Please design the foot that goes under each corner of a band saw's welded base. We need 1,200 a year, four per saw.

The base is 1230 mm long and 590 deep, with a 4 mm floor plate and 4 mm walls flush with its outline. Its underside must stand 55 mm above the workshop floor. Each foot must take one M12 floor anchor, placed outside the front or rear wall so that it can be reached once the saw stands in place. Over one front foot hangs the control desk, whose underside is 78 mm above the floor.

The saw weighs 720 kg, its oil and coolant about 60 kg, and the stock up to 550 kg: 13 kN together. On an uneven floor two diagonal feet may carry it all, 6.5 kN each. Coolant drips and chips reach the feet.

Each foot is one piece of S235 box tube, 50 wide, 55 high and 5 mm thick, so the tube's own height sets the base's level. This is not a usual stock size and must be ordered specially. It is welded under the corner and painted with the base.

Both ends are sawn on the same slant. The top face is 102 mm long and starts at the base's wall. The bottom is just as long but lies 35 mm further out. That toe carries a 14 mm anchor hole, 14 mm outside the wall. With a square-ended tube of the same reach, the top wall would cover the hole; here the space above it is open. Parallel ends also let one saw setting cut foot after foot from the bar.

The two side walls carry the load: 6.5 kN on 2 x 5 x 102 = 1,020 mm² is 6.4 N/mm². The slant sets the middle of the bottom 35 mm outside the middle of the top, which adds bending: 6,500 x 35 / (2 x 5 x 102² / 6) = 13 N/mm². Together that is about 20 N/mm², far below the 235 N/mm² at which S235 yields. Under the desk the hole has 73 mm of free height: enough for a spanner, not for a drill or a usual stud anchor about 100 mm long. So mark the floor through this foot, move the saw aside, drill, and set an M12 drop-in anchor flush with the floor. Once the saw is back, an M12 x 25 bolt with a washer goes in from above.

The part in OpenSCAD (millimetres):

```openscad
// Foot.

$fn = 96;

FOOT_H = 55;
FOOT_W = 50;
FOOT_L = 102;
FOOT_TOE = 35;
FOOT_WALL = 5;
ANCHOR_Y = -14;
ANCHOR_D = 14;
eps = 0.01;

module tube_profile() {
    difference() {
        translate([-FOOT_W / 2, 0])
            offset(r = FOOT_WALL) offset(delta = -FOOT_WALL)
                square([FOOT_W, FOOT_H]);
        translate([-FOOT_W / 2 + FOOT_WALL, FOOT_WALL])
            square([FOOT_W - 2 * FOOT_WALL, FOOT_H - 2 * FOOT_WALL]);
    }
}

module side_profile() {
    polygon([
        [-FOOT_TOE, 0],
        [FOOT_L - FOOT_TOE, 0],
        [FOOT_L, FOOT_H],
        [0, FOOT_H]
    ]);
}

module foot() {
    difference() {
        intersection() {
            translate([0, FOOT_L, 0])
                rotate([90, 0, 0])
                    linear_extrude(FOOT_L + FOOT_TOE)
                        tube_profile();
            rotate([90, 0, 90])
                linear_extrude(2 * FOOT_W, center = true)
                    side_profile();
        }
        translate([0, ANCHOR_Y, -eps])
            cylinder(d = ANCHOR_D, h = FOOT_WALL + 2 * eps);
    }
}

foot();
```
